Paper strips and dust must stay out of the open ends of two conveyor rollers, where the bearings sit. We want a fixed shield at each end, four a machine and 600 a year.

The axle stands still. Its end is 12.9 mm in diameter and starts at a step from about 15 mm; take that step as zero and count outward. The bearing's inner ring, 23.6 mm across, also stands still and ends at −0.5 mm. Outside it, everything turns at about 150 rpm. The roller's end face is at +0.5 mm, with a 42 mm bore and an outside of 49.6 mm. The roller can shift 0.3 mm either way.

A frame plate stands at +5.5 mm. Between it and the shield go a 1.5 mm steel part and 0.5 mm of end play. The shield must hold on the axle by itself, and mustn't stand out beyond the roller's outside. It carries no load.

Acetal suits a part that holds by its own grip: it stretches over the axle without cracking, and does little harm if a roller ever brushes it. It is turned from rod in one chucking and parted off.

The bore is 12.8 mm, 0.1 mm less than the axle, with a 0.5 mm lead-in. The shield is pressed on until it meets the step, so its place needs no measuring.

It is 3.5 mm wide, which is all that the steel part and the end play leave. A hub of 21 mm diameter and 1.5 mm length carries the disc out past the roller's end. Being smaller than the 23.6 mm inner ring, the hub can never touch the turning part of the bearing.

The disc is 48 mm across and 2 mm thick. It overlaps the roller's 42 mm bore by 3 mm all round, at a gap of 1 mm, or 0.7 mm with the roller shifted.

CAD program (build123d, mm):

```python
"""Roller shield. Pressed up to a step of the axle, clear of the bearing; it keeps paper strips and dust out of the tube's end."""

from build123d import *

SHEET = 1.5  # the steel part between shield and frame plate
PLATE_IN = 260
B6302 = (15, 42, 13, 23.6)
ROLLER_SEAT_Y = 241
RING_PLAY = (0.3, 0.5)  # each inner ring slides on the axle: its room toward the collar, and toward the shield
END_PLAY = 0.5
SHIELD_Y, SHIELD_END = ROLLER_SEAT_Y + B6302[2] + RING_PLAY[1], PLATE_IN - END_PLAY - SHEET
SHIELD_D, SHIELD_BORE, SHIELD_W, SHIELD_HUB = 48, 12.8, SHIELD_END - SHIELD_Y, (21, 1.5)


def turned(profile, mode=Mode.ADD):
    """A body of revolution about z, from radii and heights."""
    with BuildSketch(Plane.XZ) as half:
        Polygon(*profile, align=None)
    revolve(half.sketch, Axis.Z, mode=mode)


r, bore, (hub_d, hub_l) = SHIELD_D / 2, SHIELD_BORE / 2, SHIELD_HUB
with BuildPart() as shield:
    turned([(bore, 0.5), (bore + 0.5, 0), (hub_d / 2, 0), (hub_d / 2, hub_l), (r - 0.5, hub_l), (r, hub_l + 0.5), (r, SHIELD_W), (bore, SHIELD_W)])

result = shield.part
```
